We need 900 a year of the cross member that holds a furnace wafer boat together, three to a boat at 51.5 mm centres. Take the horizontal wafer axis as datum.

- Four fused quartz rods, 8 mm in diameter, run parallel to the axis. Their centres are 64.75 mm from it, at 14° and 64° either side of straight down. The member holds them permanently from outside, with a 0.5 mm gap for joining.
- Below, it rests in a round-bottomed trough of 73 mm radius.
- On the two end members, a 9 mm quartz lifting tube crosses above both ends and is joined to them. Its centre is 19.4 mm below the axis and 12.5 mm outboard of the member's mid-plane.

When the boat is lifted, up to 3 N hangs from the lower rods and is held at the upper ones. Service is at 1,100 °C in oxygen, steam and hydrogen chloride, with acid cleaning. Nothing may contaminate silicon.

The rods and tube are fused quartz, so this member is too: it welds to them, expands with them and stays clean at 1,100 °C.

The rods' outer sides lie 68.75 mm from the axis. Adding the joining gap puts the inner radius at 69.25 mm. A 3 mm wall brings the outside to 72.25 mm, just inside the trough. One constant radius lets a flat strip be bent hot over a graphite former, and the 138° arc lifts straight off it.

The strip is 27 mm wide, so its edge reaches 13.5 mm from mid-plane and passes under the tube's centre line. The tips stop at 69°, past the upper rods and 1 to 2 mm below the tube, which leaves room for filler.

In bending, 1.5 N × 42.5 mm over 40.5 mm³ gives 1.6 MPa, well below the 6.8 MPa I allow. Corners are rounded to 1.5 mm and edges fire-polished to 0.5 mm, since sharp quartz chips.

CAD program (CadQuery, mm):

```python
"""Band. Curved about the x axis, hanging below it."""

import cadquery as cq

WAFER_D = 125
FLOOR_PLAY = 2.5  # on the diameter: the largest wafer clears the upper floors when hot
SLOT_DEPTH = 3
FLOOR_R = (WAFER_D + FLOOR_PLAY) / 2
ROD_D = 8
ROOT_Z = ROD_D / 2 - SLOT_DEPTH
ROD_CIRCLE_R = FLOOR_R + ROOT_Z
WELD_NECK = 0.5
BAND_W = 27
BAND_T = 3
TIP_ANGLE, TIP_CORNER_R, BAND_EDGE_R = 69, 1.5, 0.5
BAND_INNER_R = ROD_CIRCLE_R + ROD_D / 2 + WELD_NECK
BAND_R = BAND_INNER_R + BAND_T / 2

band = (
    cq.Workplane("XZ")
    .center(0, -BAND_R)
    .rect(BAND_W, BAND_T)
    .revolve(2 * TIP_ANGLE, (0, BAND_R, 0), (1, BAND_R, 0))
    .rotate((0, 0, 0), (1, 0, 0), -TIP_ANGLE)
)
band = band.edges("%LINE and (not |X)").fillet(TIP_CORNER_R)

# Edges and tips fire-polished
band = band.faces().sort(lambda f: f.Area())[-2:].edges().fillet(BAND_EDGE_R)

result = band
```
